At the tip of a robot's upper arm, one shaft carries the balls of two rod ends. Measured from the middle of the 14 mm thick arm, the ball centres must stand at +30 and −30 mm, equal on all three arms of a robot. Each ball has a 6 mm bore, is 14 mm wide and ends in 9 mm necks; an M4 screw holds it from outside. The rod ends' eyes are 22 mm across and 6.5 mm thick, and tilt up to 27° either way. The arm has a 10 mm reamed bore and two M4 set screws, one from each edge at its middle. One ball may take 150 N across the shaft. Dry indoor use; 90 a year.

Equal ball positions come first, so a fixed face sets them. The shaft has a 12 mm shoulder on one side only. It is pushed through the arm until that shoulder lies on the arm's face, and then the set screws lock it on two 0.5 mm flats, where their burrs can't jam the bore.

The journals are 5.98 mm and 13.7 mm long, 0.3 mm shorter than a ball, so the screw clamps the ball against the shaft's neck. Toward each neck the shaft tapers to 9 mm over 4 mm, which leaves 0.9 mm to the eye at its full tilt.

The M4 threads leave only 1 mm of wall in the journals. The drill's full diameter ends 1.6 mm, and its point 0.6 mm, before the root, where bending is greatest: 150 × 7/21 = 50 MPa on the solid section. 303 stainless turns well, carries that easily and needs no coating on the sliding fits.

The model, in CadQuery:

```python
"""Cross shaft. Pushed home until its shoulder lies on the arm's front, and then locked. A ball slides onto the journal at each end, and is clamped against the neck."""

import cadquery as cq

PITCH = {2: 0.4, 2.5: 0.45, 3: 0.5, 4: 0.7, 5: 0.8, 6: 1}  # ISO metric coarse
CLOSE_PLAY = 0.02  # off a shaft that is pushed into a reamed hole
CLAMP_GAP = 0.3  # a journal stops so far short of its ball's outer face, so that the screw clamps the ball
EDGE = 0.3  # small chamfer
ARM_T = 14
ROD_SPACING = 60
EYE_BORE = 6
BALL_W = 14
NECK_D = 9
SHAFT_D, SHAFT_SHOULDER_D, SHAFT_CONE = 10, 12, 4
SHAFT_FLAT, SHAFT_FLAT_W = 0.5, 6
BALL_SCREW, BALL_THREAD = 4, 11
SHAFT_L = ROD_SPACING - BALL_W
JOURNAL_D, JOURNAL_L = EYE_BORE - CLOSE_PLAY, BALL_W - CLAMP_GAP


def drill_depth(size, thread):
    """How deep a blind thread is drilled at full diameter."""
    return thread + 1.6 * PITCH[size]


def tapped(wp, size, thread):
    """A blind tapped hole, down from the current workplane."""
    return wp.cboreHole(size - PITCH[size], size, thread, drill_depth(size, thread))


def half_section(*corners):
    """Half of a turned piece in the XZ plane, from corners (diameter, z)."""
    return cq.Workplane("XZ").polyline([(d / 2, z) for d, z in corners]).close()


neck, end, outside = SHAFT_L / 2, SHAFT_L / 2 + JOURNAL_L, SHAFT_D - CLOSE_PLAY
shaft = (
    half_section((0, -end), (JOURNAL_D, -end), (JOURNAL_D, -neck), (NECK_D, -neck), (outside, SHAFT_CONE - neck), (outside, ARM_T / 2), (SHAFT_SHOULDER_D, ARM_T / 2),
                 (SHAFT_SHOULDER_D, neck - SHAFT_CONE), (NECK_D, neck), (JOURNAL_D, neck), (JOURNAL_D, end), (0, end))
    .revolve(360, (0, 0), (0, 1))
    .faces("<Z or >Z").edges().chamfer(EDGE)
)
for face in (">Z", "<Z"):
    shaft = tapped(shaft.faces(face).workplane(origin=(0, 0, 0)), BALL_SCREW, BALL_THREAD)

flats = (  # flats for the set screws
    cq.Workplane("XY")
    .pushPoints([(0, SHAFT_D / 2), (0, -SHAFT_D / 2)])
    .box(SHAFT_D, 2 * SHAFT_FLAT, SHAFT_FLAT_W)
)

result = shaft.cut(flats)
```
